Focusing the microscope on a wafer prober means moving it up and down by two knobs. The part wanted here holds the microscope and slides on a fixed guide.

Datum: the microscope's vertical axis and, at mid-travel, the cross axis of the knobs' shaft. The microscope pod is 76.2 mm across, 27 mm high and weighs 15 N. Its top lies 40 mm above the shaft. It is clamped and freed by hand from the front.

The guide's face is 106 mm behind the microscope. On it stands a dovetail 34 mm wide at its root and 5 mm high, with 30° flanks, from 44 mm below to 26 mm above the shaft. A loose gib, 2.3 mm measured sideways, goes on its right flank. A rack 10 mm wide runs up its middle, and its teeth stand out 8 mm from the face.

The shaft lies 92 mm behind the microscope. Its pinion is 15.2 mm across and is fitted from the side. Two flanged sleeves, 16 mm across, carry the shaft and bear on faces 64 mm apart.

Travel is 20 mm each way; a 44 x 4.2 mm slot in the dovetail, 12 mm right of the middle and centred 21 mm below the shaft, is there to limit it. 150 a year.

The microscope hangs 106 mm ahead of its guide, so the guide must be long. I make the slide 87 mm high. Even fully raised, 53 mm of it stays on the dovetail, and the 15 N are held by a couple of about 15 x 106 / 53 = 30 N.

Ring and slide are milled from one block of 6061, so no joint can let the microscope sag. The ring is 88 mm outside and 27 mm high, like the pod, with an M5 thread in front for a thumb screw. A 26 mm radius under it leads into the upright. The ring's bore is 76.3 mm, which gives the pod 0.1 mm of play. A bore of 76.2 mm, the same as the pod, would leave none to put the microscope in by hand.

The dovetail groove is 2.5 mm wider to make room for the gib. Three M2.5 set screws in the right flank press the gib and take up the play. A deeper groove in the middle clears the rack.

The cross bore is 16 mm. The 15.2 mm pinion passes through it, and the sleeves are then pressed into both ends. An M4 screw reaches into the guide's slot and stops the travel at 20 mm each way. The slide is black anodised.

CAD program (CadQuery, mm):

```python
"""Focus slide at mid-travel. The microscope's axis stands at x = 0, y = 231, and the knobs' shaft lies at y = 323, z = 374; y points to the rear and z up."""

import math
import cadquery as cq

RUN = 0.04
BORE_AT = (202, 231)
FOCUS_W = 64
MOUNT_Y = (337, 360)
SLIDE_FRONT = 310
SLIDE_Z = (327, 414)
SCOPE_BORE, SCOPE_D, SCOPE_H = 76.3, 88, 27  # takes a 3 inch (76.2) stereo microscope pod with 0.1 play
SCOPE_PADS = (93, 22, 5)  # across both, their width and corner radius
PINION_AT = (323, 374)
PINION_MODULE = 0.8
PINION_TEETH = 17
RACK_Y = PINION_AT[0] + PINION_MODULE * PINION_TEETH / 2
FOCUS_STOP = (12, 353)
DOVETAIL_W = 34
DOVETAIL_H = 5
DOVETAIL_PLAY = 0.04
RACK_W = 10
SLIDE_RELIEF = 29
GIB_T, GIB_SCREWS, GIB_SEAT = 2.5, [(MOUNT_Y[0] - 2.8, z) for z in (346, 365, 384)], 20.3  # the gib takes up the dovetail's play; the screws' tips stand in it
FOCUS_BORE = 16


def dovetail(play=0, gib=0):
    half, face, depth = DOVETAIL_W / 2 + play, MOUNT_Y[0], DOVETAIL_H + play
    flare = depth * math.tan(math.radians(30))
    return [(-half, face), (half + gib, face), (half + gib + flare, face - depth), (-half - flare, face - depth)]


half, face, (bottom, top) = FOCUS_W / 2, MOUNT_Y[0] - RUN, SLIDE_Z
under, middle, front = top - SCOPE_H, (0, BORE_AT[1]), BORE_AT[1] - SCOPE_D
height, reach = top - bottom, face - BORE_AT[1]

# the plan is drawn about the middle of the scope's bore
plan = (
    cq.Sketch()
    .rect(SCOPE_PADS[0], SCOPE_PADS[1])
    .vertices()
    .fillet(SCOPE_PADS[2])
    .reset()
    .circle(SCOPE_D / 2)
    .push([(0, reach / 2)])
    .rect(FOCUS_W, reach)
    .reset()
    .clean()
    .vertices()
    .filter(lambda v: abs(math.hypot(v.X, v.Y) - SCOPE_D / 2) < 0.01)
    .fillet(10.5)
    .reset()
)

side = (
    cq.Workplane("YZ")
    .moveTo(SLIDE_FRONT, bottom)
    .lineTo(face, bottom)
    .lineTo(face, top - 6)
    .lineTo(face - 8, top)
    .lineTo(front, top)
    .lineTo(front, under)
    .lineTo(SLIDE_FRONT - 26, under)
    .tangentArcPoint((SLIDE_FRONT, under - 26), relative=False)
    .close()
    .extrude(SCOPE_D, both=True)
)

slide = (
    cq.Workplane("XY", origin=(*middle, bottom))
    .placeSketch(plan)
    .extrude(height)
    .faces(">Z")
    .edges("not >Y")
    .fillet(1.5)
    .intersect(side)
)

# scope bore and relief
slide = slide.cut(
    cq.Workplane("XY", origin=(*middle, under)).circle(SCOPE_BORE / 2).extrude(SCOPE_H)
).cut(
    cq.Workplane("XY", origin=(0, SLIDE_FRONT + 2, top - 12)).circle(SLIDE_RELIEF / 2).extrude(12)
)

# dovetail, gib screws and rack slot
slide = slide.cut(
    cq.Workplane("XY", origin=(0, 0, bottom))
    .polyline(dovetail(DOVETAIL_PLAY, GIB_T))
    .close()
    .extrude(height)
).cut(
    cq.Workplane("YZ", origin=(GIB_SEAT, 0, 0))
    .pushPoints(GIB_SCREWS)
    .circle(2.5 / 2)
    .extrude(half - GIB_SEAT)
).cut(
    cq.Workplane("XY")
    .box(RACK_W + 1, face - RACK_Y + 1.5, height, centered=(True, False, False))
    .translate((0, RACK_Y - 1.5, bottom))
)

# pinion bore, focus stop and scope clamp screw
slide = slide.cut(
    cq.Workplane("YZ").moveTo(*PINION_AT).circle(FOCUS_BORE / 2).extrude(half, both=True)
).cut(
    cq.Workplane("XZ", origin=(0, SLIDE_FRONT, 0))
    .moveTo(*FOCUS_STOP)
    .circle(4 / 2)
    .extrude(-(face - SLIDE_FRONT))
).cut(
    cq.Workplane("XZ", origin=(0, front, 0))
    .moveTo(0, top - SCOPE_H / 2)
    .circle(5 / 2)
    .extrude(-(BORE_AT[1] - front))
)

result = slide
```
